This piece carries a toy car's wheel and takes its torque from a cup-shaped gear, through a clutch that holds 0.049 N m and slips near 0.06.

Zero is the cup's underside. The cup is 7.1 mm wide inside and 6.6 tall overall, with a floor 0.8 thick. From 0.8 to 1.8 mm, 18 notches reach from radius 3.07 to 3.26. A 1.5 mm steel shaft comes up through the floor to 6.8 mm and must turn with your part. The housing's cover has a 5.8 mm opening up to 8.0, and its inner face at 6.8 stops your part from being pulled out.

The wheel's cross hole, 4.8 mm with 1.8 mm slots, runs from 8.2 to 16.2 mm and is slightly tight at its mouth. The wheel's middle is at 21.7 and carries up to 1.9 N; its tread, 32.5 mm off the axis, takes up to 0.9 N sideways. Wheels go on and off by hand. 80,000 a year.

I make cross, head and clutch springs in one acetal moulding, as acetal springs back well. The 4.8 mm cross reaches 16.0, with a 12 degree lead-in to open the tight hole. Bending at its root is 1.9 x 13.5 + 0.9 x 32.5 = 55 N mm, about 7.8 MPa.

A 7.05 mm head centres the part in the cup, and its shoulder meets the cover when a wheel is pulled off. The 5.4 mm neck clears the opening. The steel shaft is pressed into a 1.46 mm bore.

Six fingers hang from the head. They are 0.85 thick and narrow from 2.2 to 1 mm, so they bend evenly: 0.85 x 0.18 / 3.8² = 1.1 % strain. Each presses with about 2 N. With 45 degree flanks and a friction of 0.2, 6 x 2 x 1.5 x 3.2 mm gives about 0.06 N m, to be tested.

The core forms fingers and bore; two jaws form the rest.

CAD program (CadQuery, mm):

```python
"""Output axle. The cross axle, with the head that centres it in the output gear and the clutch's fingers.

The cup's underside, which is the brief's zero, lies at z = 8 here; +z points to the wheel."""

import math
import cadquery as cq

DRAFT = 0.6
TAPER = math.tan(math.radians(DRAFT))
GRID = 8
AXLE_D = 4.8
AXLE_ARM = 1.8
ENTRY_ANGLE = 12
AXLE_ENTRY = 1.2
SPINDLE_X, MOTOR_X = 6.6, 11.7
MESHES = [(0.25, 9, 32, MOTOR_X - SPINDLE_X, 3, 0.8), (0.3, 9, 35, SPINDLE_X, 4.3, 1), (0.3, 11, 33, SPINDLE_X, 5.8, 1.7), (0.35, 9, 29, SPINDLE_X, 8, 4)]
GEAR_Z = [mesh[4] for mesh in MESHES]
OUTPUT_Z = GEAR_Z[3]
PIVOT_D, PIVOT_L, PIVOT_Z, PIVOT_BOSS_D, PIVOT_GRIP = 1.5, 16, -1.2, 3.4, 0.04  # the output's steel shaft; its foot is the rear bearing and takes the thrust
JOURNAL_TOP = 14.6
NECK_D = 5.4
AXLE_Z = 16.2
CLUTCH_D = 7.1
CLUTCH_WEB = 0.8
CLUTCH_PLAY = 0.05
NOTCH_H = 1
PAWLS, PAWL_R, PAWL_T, PAWL_W, NOSE_W, NOSE_FLAT = 6, 3.25, 0.85, 2.2, 1, 0.2
WEB_Z, HEAD_Z = OUTPUT_Z + CLUTCH_WEB, 13.2


def turned(points):
    """A profile of (radius, z) points, revolved about z."""
    return cq.Workplane("XZ").polyline(points).close().revolve(360, (0, 0, 0), (0, 1, 0))


def cross(plane, grow=0):
    """The section of a cross axle, drawn on a workplane."""
    r, h = (AXLE_D + grow) / 2, (AXLE_ARM + grow) / 2
    e = math.sqrt(r**2 - h**2)
    return (
        plane.moveTo(e, -h)
        .threePointArc((r, 0), (e, h))
        .lineTo(h, h)
        .lineTo(h, e)
        .threePointArc((0, r), (-h, e))
        .lineTo(-h, h)
        .lineTo(-e, h)
        .threePointArc((-r, 0), (-e, -h))
        .lineTo(-h, -h)
        .lineTo(-h, -e)
        .threePointArc((0, -r), (h, -e))
        .lineTo(h, -h)
        .close()
    )


def cross_taper(z, length, grow):
    """A cross section that narrows from z upward by the angle of a lead-in."""
    base = cross(cq.Workplane("XY", origin=(0, 0, z)), grow)
    top = cross(base.workplane(offset=length), grow - 2 * length * math.tan(math.radians(ENTRY_ANGLE)))
    return top.loft(ruled=True)


def nose_outline(grow=0):
    """The section of a clutch finger's tip, on +x, with flanks at 45 degrees."""
    side = [(PAWL_R - PAWL_T, NOSE_W / 2), (PAWL_R + grow - (NOSE_W - NOSE_FLAT) / 2, NOSE_W / 2), (PAWL_R + grow, NOSE_FLAT / 2)]
    return [(x, -y) for x, y in side] + side[::-1]


def pawl():
    """A clutch finger: it narrows from the axle's head to its nose, so that it bends evenly."""
    tip, nose = WEB_Z + 0.1, WEB_Z + NOTCH_H + 0.1
    finger = (
        cq.Workplane("XY", origin=(PAWL_R - PAWL_T / 2, 0, nose))
        .rect(PAWL_T, NOSE_W)
        .workplane(offset=HEAD_Z - nose)
        .rect(PAWL_T + 2 * (HEAD_Z - nose) * TAPER, PAWL_W)
        .loft(ruled=True)
    )
    return finger.union(cq.Workplane("XY", origin=(0, 0, tip)).polyline(nose_outline()).close().extrude(nose - tip))


head_r, hub_r, foot, entry = (CLUTCH_D - CLUTCH_PLAY) / 2, PIVOT_BOSS_D / 2, WEB_Z + 0.05, AXLE_Z + GRID - 0.2 - AXLE_ENTRY
axle = turned([(0, foot), (hub_r - 0.05, foot), (hub_r, HEAD_Z), (head_r, HEAD_Z), (head_r, JOURNAL_TOP), (NECK_D / 2, JOURNAL_TOP), (NECK_D / 2, AXLE_Z), (0, AXLE_Z)])
for i in range(PAWLS):
    axle = axle.union(pawl().rotate((0, 0, 0), (0, 0, 1), i * 360 / PAWLS))

# the blind hole for the steel shaft, with a chamfer at its mouth
hole_r, hole_top, lead_in = (PIVOT_D - PIVOT_GRIP) / 2, PIVOT_Z + PIVOT_L, 0.15
axle = axle.cut(turned([(0, foot), (hole_r + lead_in, foot), (hole_r, foot + lead_in), (hole_r, hole_top), (0, hole_top)]))

axle = axle.union(cross(cq.Workplane("XY", origin=(0, 0, AXLE_Z))).extrude(entry - AXLE_Z))
axle = axle.union(cross_taper(entry, AXLE_ENTRY, 0))

result = axle
```
